Job: keep enamelled wire off the steel walls of a motor's slots. Each motor has 18 slots, so the year's need is 180,000.

The core is 38 mm long. With x measured from the motor's axis along the slot's middle, the slot is 2.87 wide at its floor, x 23.7, and 7.85 wide at x 37.8, with straight walls and 0.5 mm corners. Beyond that it narrows to a 5 mm mouth.

Plastic crowns sit on the teeth at both ends, as wide as the teeth. They are shaped for a coil that starts its end turns 0.5 mm beyond the core and 0.25 mm outside the tooth's flank. Wire is 1.2 mm and is pulled tight as it is wound. The supply is 24 V, and the winding may reach 115 °C.

At 24 V the enamel alone insulates; what threatens it is the stamped edge of the steel under a tight wire. So this is a tough film and not a moulding that would take copper's room.

I use polyester film 0.25 mm thick, which brings the coil exactly to the line of the crowns. It is cut flat with a steel-rule die, about 30 x 39 mm, and creased hot into a U that follows the floor and both walls.

The length of 39 mm leaves 0.5 mm proud at each end, so the wire leaves the film before it bends, and never lies on the core's edge. The outer corner radius is 0.75 mm, larger than the slot's 0.5, so the film seats on the walls and doesn't ride on the corners. The sides stop at x 37.2, short of where the slot turns in toward its mouth.

The part in FreeCAD (millimetres):

```python
"""Slot liner. A strip of film, creased to the slot."""

from math import cos, radians, sin, tan
import FreeCAD as App
import Part
from FreeCAD import Vector

SHEET, SHEETS = 0.5, 76  # with its bonding varnish
STACK_Z = SHEET * SHEETS / 2
TEETH, TOOTH_W = 18, 5.4
TOOTH_PITCH = 360 / TEETH
SLOT_ROOT_R = 23.7
SLOT_CORNER = 0.5
LINER_T, LINER_PROUD, LINER_TOP_R = 0.25, 0.5, 37.2
END_TURN_Z = STACK_Z + LINER_PROUD


def slot_half_width(r):
    """Between two parallel-sided teeth, at r along the slot's middle line."""
    half = radians(TOOTH_PITCH / 2)
    return r * tan(half) - TOOTH_W / 2 / cos(half)


def film_side(depth):
    """Points along one side of the film, at depth in from the slot wall, from top end to top end."""
    half = radians(TOOTH_PITCH / 2)
    crease_r = SLOT_CORNER + LINER_T
    x = SLOT_ROOT_R + crease_r
    centre = Vector(x, slot_half_width(x) - crease_r / cos(half), -END_TURN_Z)
    top = Vector(
        LINER_TOP_R + depth * sin(half),
        slot_half_width(LINER_TOP_R) - depth * cos(half),
        -END_TURN_Z,
    )
    angles = [radians(90) + half, radians(135) + half / 2, radians(180)]
    points = [top] + [centre + Vector(cos(a), sin(a), 0) * (crease_r - depth) for a in angles]
    return points + [Vector(p.x, -p.y, p.z) for p in reversed(points)]


outer = film_side(0)
inner = film_side(LINER_T)[::-1]
edges = []
for side, following in ((outer, inner), (inner, outer)):
    a, b, c, d, e, f, g, h = side
    edges += [
        Part.LineSegment(a, b).toShape(),
        Part.Arc(b, c, d).toShape(),
        Part.LineSegment(d, e).toShape(),
        Part.Arc(e, f, g).toShape(),
        Part.LineSegment(g, h).toShape(),
        Part.LineSegment(h, following[0]).toShape(),
    ]

profile = Part.Face(Part.Wire(edges))
liner = profile.extrude(Vector(0, 0, 2 * END_TURN_Z))

result = liner
Part.show(result)
```
